- Carries loose cables lengthwise under a cart's chassis, from y = -500 to y = 200 mm (y along the cart, datum at its middle).
- Hangs from two box-section cross members, each 101.6 mm wide, centred at y = -370 and y = -50. Their undersides are level and are the height datum.
- Overhead, 50.8 mm above the datum: a third cross member, from y = -510 to -460, and over one of each cart's two trays also a motor's base plate, from y = -395 to -60.
- Contents: up to six cables of 4 to 12 mm diameter, 44 mm in all if laid side by side. They enter at the ends; some leave upward between the cross members. They must be tied down with 4.8 mm cable ties, fitted from above.
- Room: 100 mm wide, 50 mm down from the datum.
- Dust, vibration; both ends get clip-on edge strip for 1 to 2 mm sheet.
- 48 a year.

An open channel does this with two bends. Folded from 1.9 mm sheet, it suits the edge strip and is stiff enough for the 199 mm that stands free beyond the rear cross member. It is 700 mm long, 90 mm wide and 35 mm deep outside, and the top edges of its walls are welded to both cross members.

The cables lie in one layer. Tie slots in pairs, 70 mm between centres, leave over 67 mm between them for the 44 mm of cable. Each slot is 8 x 2.4 mm, long enough for a 4.8 mm tie.

The slots' places follow from access. A tie is pulled tight from above the tray's floor, so no pair may lie under the two cross members that close the tray. The front pair does lie under the third, higher one, and in one tray the middle pair lies under the motor's plate. There 84 mm is free above the floor, and fingers or pliers come in through the 50.8 mm above the walls: from the front mouth, and from beside the plate. The pairs sit at y = -470, -280 and 160: one near each mouth, and one between the members. Laser cutting makes the slots with the blank.

The model, in build123d:

```python
"""Cable tray. z = 0 is the height datum, and y = 0 is the tray's middle, which lies at y = -150 on the cart."""

from build123d import *

STAY_T = 0.61
COVER_T = 1.9
BRACKET_T = 3.04
BEAM_T = 6.35
BEND_R = {STAY_T: 2.5, COVER_T: 2, BRACKET_T: 3.5, BEAM_T: 8}
TRAY_W = 90
TRAY_H = 35
TRAY_YS = (-500, 200)
TIE_SLOT = (8, 2.4)
TIE_SLOT_X = 35
TIE_SLOT_YS = (-470, -280, 160)
SIDES = (-1, 1)


def slot(plane, length, width, *spots, rotation=0):
    with BuildSketch(plane) as sketch:
        with Locations(*spots):
            SlotOverall(length, width, rotation=rotation)
    return sketch.sketch


def bent(plane, t, *points, radius=None):
    """The section of bent sheet: the points follow one face, and the metal lies to their left."""
    near, radius = [Vector(p) for p in points], radius or BEND_R[t]
    ways = [(b - a).normalized() for a, b in zip(near, near[1:])]
    left = [Vector(-w.Y, w.X) for w in ways]
    far = [p + (m + n) * (t / (1 + m.dot(n))) for p, m, n in zip(near, [left[0], *left], [*left, left[-1]])]
    with BuildSketch(plane) as sketch:
        Polygon(*near, *far[::-1], align=None)
        for k in range(1, len(near) - 1):
            inner, outer = (far[k], near[k]) if ways[k - 1].cross(ways[k]).Z > 0 else (near[k], far[k])
            fillet(sketch.vertices().sort_by_distance(inner)[0], radius)
            fillet(sketch.vertices().sort_by_distance(outer)[0], radius + t)
    return sketch.sketch


half = TRAY_W / 2
with BuildPart() as tray:
    extrude(bent(Plane.XZ, COVER_T, (-half, 0), (-half, -TRAY_H), (half, -TRAY_H), (half, 0)), (TRAY_YS[1] - TRAY_YS[0]) / 2, both=True)
    tie_slots = [(s * TIE_SLOT_X, y - sum(TRAY_YS) / 2) for y in TIE_SLOT_YS for s in SIDES]
    extrude(slot(Plane.XY.offset(-TRAY_H), *TIE_SLOT, *tie_slots, rotation=90), COVER_T, mode=Mode.SUBTRACT)

result = tray.part
```
